- Double gear for a toy car's wheel drive. Two identical pieces work in series on each side, and each reduces 34 to 9.
- Datum: the gear's inboard end, along its pin.
- Pin: steel, 1.0 mm, fixed; the gear turns on it. Case walls stand at −0.15 and 5.9 mm.
- It is driven by a 9-tooth pinion at 6.45 mm centres, present from 4.0 to 6.7 mm in the first place and from 3.95 mm outward in the second.
- It drives a 34-tooth gear at 6.45 mm centres, from 0.05 to 1.55 mm, or a 40-tooth gear at 7.35 mm, from 0.4 to 2.6 mm.
- All teeth: module 0.3, 20°. Pinions have a profile shift of +0.3, wheels −0.3.
- Worst load: 1.46 N on the small teeth at stall. Top speed about 8,000 rpm.
- Greased once, at assembly. 800,000 a year.

One shape has to fit two places, so its lengths come from both. A 9-tooth pinion 4 mm long reaches either driven gear, and puts the 34-tooth wheel, from 4.0 to 5.5 mm, in line with either driver.

It is injection moulded nylon, which is tough in small teeth and runs on a greased steel pin without a bush. Both sets of teeth are in the same mould half, so they stay concentric.

At stall the small teeth see 1.46 / (2.2 × 0.3 × 0.3) = 7.4 MPa, taking a form factor of 0.3. The bore is 1.1 mm, for 0.1 mm of running play, and leaves 0.5 mm of plastic under the pinion's roots.

A boss 2.6 mm across stands 0.25 mm proud of the wheel, so that only a small ring rubs on the case wall. This makes the gear 5.75 mm long, with 0.15 mm of play at each end. The gate lies in a dimple 0.5 mm deep beside the boss, where its stub cannot touch the wall.

The model, in CadQuery:

```python
"""Compound gear."""

import math
import cadquery as cq

GATE_SUNK = 0.5  # a gate beside a face that runs or stops lies this deep, so that its vestige stays clear
MODULE = 0.3
PRESSURE_ANGLE = 20
SHIFT = 0.3
BACKLASH = 0.03
DRIVE_PINION = 9
DRIVE_GEAR = 34
PIN_D = 1
PINION_L, WHEEL_L, COMPOUND_L = 4, 1.5, 5.75
DIMPLE_R, DIMPLE_D = 2.8, 1.6  # for a compound gear's gate


def lean(height, draft):
    return abs(height) * math.tan(math.radians(draft))


def post(at, d, z0, z1, draft):
    """A round post or hole, d across at z0, that grows by its draft toward z1."""
    cone = cq.Solid.makeCone(
        d / 2,
        d / 2 + lean(z1 - z0, draft),
        abs(z1 - z0),
        pnt=cq.Vector(at[0], at[1], z0),
        dir=cq.Vector(0, 0, z1 - z0),
    )
    return cq.Workplane(obj=cone)


def teeth(plane, count, shift):
    """The outline of an involute spur gear, with a tooth on +x."""
    pitch, pressure = MODULE * count / 2, math.radians(PRESSURE_ANGLE)
    base, tip, root = pitch * math.cos(pressure), pitch + MODULE * (1 + shift), pitch - MODULE * (1.25 - shift)
    middle = (max(base, root) + tip) / 2
    at_pitch = (MODULE * (math.pi / 2 + 2 * shift * math.tan(pressure)) - BACKLASH) / (2 * pitch)

    def involute(angle):
        return math.tan(angle) - angle

    def half(r):
        return at_pitch + involute(pressure) - involute(math.acos(min(base / r, 1)))

    def spot(r, side, tooth):
        angle = 2 * math.pi * tooth / count + side * half(r)
        return r * math.cos(angle), r * math.sin(angle)

    outline = plane.moveTo(*spot(root, -1, 0))
    for k in range(count):
        if k:
            outline = outline.lineTo(*spot(root, -1, k))
        outline = (
            outline.threePointArc(spot(middle, -1, k), spot(tip, -1, k))
            .lineTo(*spot(tip, 1, k))
            .threePointArc(spot(middle, 1, k), spot(root, 1, k))
        )
    return outline.close()


def hub_bore(d, z0, z1):
    """A through bore with a lead-in at each end."""
    r, lead = d / 2, min(0.25, d / 8)
    return (
        cq.Workplane("XZ")
        .polyline([(0, z0), (r + lead, z0), (r, z0 + lead), (r, z1 - lead), (r + lead, z1), (0, z1)])
        .close()
        .revolve(360, (0, 0, 0), (0, 1, 0))
    )


pinion = teeth(cq.Workplane("XY"), DRIVE_PINION, SHIFT).extrude(PINION_L)
wheel = teeth(cq.Workplane("XY", origin=(0, 0, PINION_L)), DRIVE_GEAR, -SHIFT).extrude(WHEEL_L)

result = (
    pinion.union(wheel)
    .union(post((0, 0), 2.6, COMPOUND_L, PINION_L + WHEEL_L, 10))
    .cut(post((DIMPLE_R, 0), DIMPLE_D, PINION_L + WHEEL_L - GATE_SUNK, PINION_L + WHEEL_L, 20))
    .cut(hub_bore(PIN_D + 0.1, 0, COMPOUND_L))
)
```
